The supply to a combat robot's weapon passes from a distribution block to a contactor beside it, at up to 150 A. Both terminals are M8 studs 36 mm apart, 14 mm tall above faces at the same height, and the contactor's terminal face is 20 mm wide; the lock nuts are 9.2 mm high. One connection is needed a year; it must survive knocks and add no heat worth mentioning.

Over 36 mm a cable with two lugs would be too short to bend, so a flat copper bar does the job. It is 18 mm wide, which keeps it on the 20 mm terminal face, and 3 mm thick.

Between the studs that gives 55 mm², or 2.7 A/mm² at 150 A, and a loss of about a quarter of a watt. Beside a 9 mm stud hole 27 mm² remains, 5.5 A/mm², over a very short length that is clamped to the terminal.

The thickness also suits the studs: 3 mm of bar and a 9.2 mm nut use 12.2 of the 14 mm, so the nut's locking ring is fully on the thread. The ends are round about the holes, and tumbling removes the burrs that would spoil the contact. It is laser-cut flat and needs no bending.

The model, in build123d:

```python
"""Contactor link."""

from build123d import *

PANEL_T = 3.04
CLEAR = {3: 3.4, 4: 4.5, 5: 5.5, 6: 6.6, 8: 9, 9.525: 10.5, 10: 11, 12: 13.5, 16: 17}  # ISO 273; 9.525 is 3/8-16 UNC
LINK_W = 18
BUS_Y = 20
CONTACTOR_Y = -90
CONTACTOR_POST = 34
CONTACTOR_LINK_PITCH = -BUS_Y - CONTACTOR_Y - CONTACTOR_POST

with BuildPart() as link:
    with BuildSketch():
        SlotCenterToCenter(CONTACTOR_LINK_PITCH, LINK_W)
    extrude(amount=PANEL_T)
    with GridLocations(CONTACTOR_LINK_PITCH, 1, 2, 1):
        Hole(CLEAR[8] / 2)

result = link.part
```
